An 84 g axial fan, 92 x 92 x 25 mm with 4.3 mm holes at 82.5 mm pitch, has to stand across a sheet-metal air duct 104 mm wide and 141 mm high inside, and air must not slip back round it. Measured from the duct's middle on its floor, the fan's axis is 91.5 mm up, and two M4 nuts in the floor lie 13.5 mm in front of the mounting face at ±30 mm. The air is damp outside air; the duct is closed over the finished fan, and each station has two, so 10,000 are needed a year.

The part is both bracket and baffle, so it fills the duct's section: 102 mm wide, and ending 0.5 mm below the roof. The 1 mm left on each side lets the duct close over it without scraping.

It is 1.5 mm galvanised steel for the damp air, laser cut and bent once. The foot runs under the fan, reaches 25.5 mm from the plate's back and takes both floor screws. The fan's lower edge is 45.5 mm up, which leaves room for a driver before the duct goes on.

The air opening is 88 mm across. The fan weighs only 84 g, so two screws on a diagonal hold it. They are 5.5 mm tapping screws that pass 6 mm holes from behind and cut into the fan's own 4.3 mm holes, so no nuts are needed.

CAD program (CadQuery, mm):

```python
"""Fan plate. Y points up from the duct's floor, X runs across from its middle, and Z runs from the plate's back toward the fan, whose mounting face is at Z = 1.5."""

import cadquery as cq

BODY_LOW = 55
CLEAR = 4.6
SHEET = 2.5
LIGHT_SHEET = 1.5  # this plate, and the duct
FLOOR_TOP = BODY_LOW + SHEET
TUNNEL_Y = 52
TUNNEL_TOP = 200
FAN_Z = 149
FAN_PLATE_FOOT = 24
FAN_PLATE_SCREW = (15, 30)
OUTER_FAN = (92, 25, 82.5, 4.3)
FAN_SCREW_CLEAR = 6

TEC_LOW = TUNNEL_TOP - LIGHT_SHEET


def make_fan_plate():
    side, _, pitch, _ = OUTER_FAN
    t, middle = LIGHT_SHEET, FAN_Z - FLOOR_TOP
    width, height = 2 * TUNNEL_Y - 2, TEC_LOW - FLOOR_TOP - 0.5
    foot = cq.Workplane("XY").box(width, t, t + FAN_PLATE_FOOT, centered=(True, False, False))
    return (
        cq.Workplane("XY")
        .box(width, height, t, centered=(True, False, False))
        .edges("|Z and >Y")
        .fillet(3)
        .union(foot)
        # the bend, inside and outside
        .edges(cq.selectors.NearestToPointSelector((0, t, t)))
        .fillet(t)
        .edges(cq.selectors.NearestToPointSelector((0, 0, 0)))
        .fillet(2 * t)
        # the fan's opening and two of its screws
        .copyWorkplane(cq.Workplane("XY"))
        .pushPoints([(0, middle)])
        .circle(side / 2 - 2)
        .cutThruAll()
        .copyWorkplane(cq.Workplane("XY"))
        .pushPoints([(-pitch / 2, middle - pitch / 2), (pitch / 2, middle + pitch / 2)])
        .circle(FAN_SCREW_CLEAR / 2)
        .cutThruAll()
        # the foot's screws
        .copyWorkplane(cq.Workplane("XZ"))
        .pushPoints([(x, FAN_PLATE_SCREW[0]) for x in (-FAN_PLATE_SCREW[1], FAN_PLATE_SCREW[1])])
        .circle((CLEAR + 0.4) / 2)
        .cutThruAll()
    )


result = make_fan_plate()
```
